- Grips the stub of a bar in a lathe, as one of three jaws at 120°. 2,400 a year.
- Datum: gripper axis and body front face, z = 0, jaws closed.
- Bars of 5 to 22 mm, held by as little as 6 mm; marks on the stub are allowed. The drive moves each jaw 4 mm, so the setter must be able to shift this part for other diameters.
- Base jaw: 14 mm wide, 60° teeth at 2.4 mm pitch, one centred at radius 3.9, roots at z = 13.14, tips at z = 15.
- Clamp: M5 × 12 socket screw at radius 14.7, head 8.5 mm across and 5 mm high, on a 9 × 1 mm washer. It needs 5 mm of thread below the tooth roots.
- Worst load: 1,140 N outward, 3 mm behind the tip.
- Nothing beyond z = 30. Coolant and chips.

One 4 mm stroke covers 8 mm of diameter, so the jaw has to move in steps. An 8 mm slot allows three steps of 2.4 mm. The closed nose then stands at radius 9, 6.6, 4.2 or 1.8, and the ranges overlap.

The nose is 5 mm wide with 45° flanks, so three of them still clear each other at radius 1.8. A diamond knurl, 0.2 mm deep at 0.7 mm pitch, leaves points that bite into the bar.

The screw's recess is 9.1 mm wide with its floor at z = 18.8. That sinks the head 1.6 mm below the tip at z = 26.4 and gives 5.3 mm of thread. The price is a wall of only 0.95 mm between knurl and recess, and 0.65 mm at the recess's chamfered rim, which needs a proof load.

A shallow relief round the slot's lower mouth avoids slivers of teeth. The part is milled from 42CrMo4 flat bar in three set-ups, then hardened to keep the knurl sharp, and blackened.

CAD program (build123d, mm):

```python
"""Top jaw."""

import math
from build123d import *

JAW_W = 14
TOOTH_PITCH = 2.4
TOOTH_ANGLE = 60
TOOTH_LAND = 0.25
TOOTH_FULL = TOOTH_PITCH / 2 / math.tan(math.radians(TOOTH_ANGLE / 2))
TOOTH_H = TOOTH_FULL * (1 - TOOTH_LAND / TOOTH_PITCH)
TEETH = 13
BASE_START = 2.7
BASE_TOP = 15
TOOTH_ROOT = BASE_TOP - TOOTH_H
CLAMP_R = 14.7
TOP_NOSE = 9
TOP_END = 27.9
TOP_NOSE_W = 5
TOP_BEVEL = (JAW_W - TOP_NOSE_W) / 2
TOP_FACE = 26.4
TOP_BOTTOM = TOOTH_ROOT + TOOTH_FULL - TOOTH_H
TOP_TRAVEL = 8
TOP_SLOT_W = 5.2
TOP_RELIEF = (5.6, 1.6)  # width and corner; keeps the slot from leaving slivers of teeth
TOP_RELIEF_DEPTH = TOOTH_H + 0.2
TOP_RECESS_W = 9.1
RECESS_CHAMFER = 0.3
TOP_RECESS_FLOOR = 18.8
KNURL_PITCH = 0.7  # along the nose
KNURL_DEPTH = 0.2  # leaves points 0.1 wide, which bite into the bar
KNURL_GROOVES = 16  # each way


def polar(r, angle):
    return r * math.cos(math.radians(angle)), r * math.sin(math.radians(angle))


def top_jaw_outline():
    shoulder = TOP_NOSE + TOP_BEVEL
    return [(TOP_NOSE, -TOP_NOSE_W / 2), (shoulder, -JAW_W / 2), (TOP_END, -JAW_W / 2), (TOP_END, JAW_W / 2), (shoulder, JAW_W / 2), (TOP_NOSE, TOP_NOSE_W / 2)]


def top_jaw_grooves():
    """Radii of the grooves that take the base jaw's teeth."""
    tips = [BASE_START + (k + 0.5) * TOOTH_PITCH for k in range(TEETH)]
    return [x for x in tips if TOP_NOSE - TOOTH_PITCH / 2 < x < TOP_END + TOOTH_PITCH / 2]


def top_jaw_relief():
    """The relief round the slot's lower mouth: it ends on flanks that face it, just beyond the roots of two grooves."""
    start, end = top_jaw_grooves()[1] - TOOTH_PITCH / 3, top_jaw_grooves()[-2] + TOOTH_PITCH / 3
    with BuildSketch() as relief:
        with Locations((start, 0)):
            RectangleRounded(end - start, *TOP_RELIEF, align=(Align.MIN, Align.CENTER))
    return relief.sketch


def knurl_heights():
    """Heights at which the grooves of the knurl cross the middle of the nose."""
    return [TOP_FACE + (2.75 - k) * KNURL_PITCH for k in range(KNURL_GROOVES)]


with BuildPart() as jaw:
    with BuildSketch(Plane.XY.offset(TOP_BOTTOM)):
        Polygon(*top_jaw_outline(), align=None)
    extrude(amount=TOP_FACE - TOP_BOTTOM)
    # Recess and slot for the clamp screw
    with BuildSketch(Plane.XY.offset(TOP_FACE)):
        with Locations((CLAMP_R + TOP_TRAVEL / 2, 0)):
            SlotCenterToCenter(TOP_TRAVEL, TOP_RECESS_W)
    extrude(amount=TOP_RECESS_FLOOR - TOP_FACE, mode=Mode.SUBTRACT)
    chamfer(jaw.faces().sort_by(Axis.Z)[-1].inner_wires()[0].edges(), RECESS_CHAMFER)
    with BuildSketch(Plane.XY.offset(TOP_RECESS_FLOOR)):
        with Locations((CLAMP_R + TOP_TRAVEL / 2, 0)):
            SlotCenterToCenter(TOP_TRAVEL, TOP_SLOT_W)
    extrude(amount=TOOTH_ROOT - TOP_RECESS_FLOOR, mode=Mode.SUBTRACT)
    # Serrations
    with BuildSketch(Plane.XZ):
        with Locations(*[(x, TOOTH_ROOT) for x in top_jaw_grooves()]):
            Polygon((-TOOTH_PITCH / 2, 0), (TOOTH_PITCH / 2, 0), (0, TOOTH_FULL), align=None)
    extrude(amount=JAW_W, both=True, mode=Mode.SUBTRACT)
    extrude(Pos(0, 0, TOP_BOTTOM) * top_jaw_relief(), amount=TOP_RELIEF_DEPTH, mode=Mode.SUBTRACT)
    # Diamond knurl on the nose
    for lean in (45, -45):
        for z in knurl_heights():
            with BuildSketch(Plane((TOP_NOSE + KNURL_DEPTH, 0, z), x_dir=(-1, 0, 0), z_dir=(0, *polar(1, lean)))):
                Polygon((0, 0), (2 * KNURL_DEPTH, -2 * KNURL_DEPTH), (2 * KNURL_DEPTH, 2 * KNURL_DEPTH), align=None)
            extrude(amount=TOP_NOSE_W, both=True, mode=Mode.SUBTRACT)

result = jaw.part
```
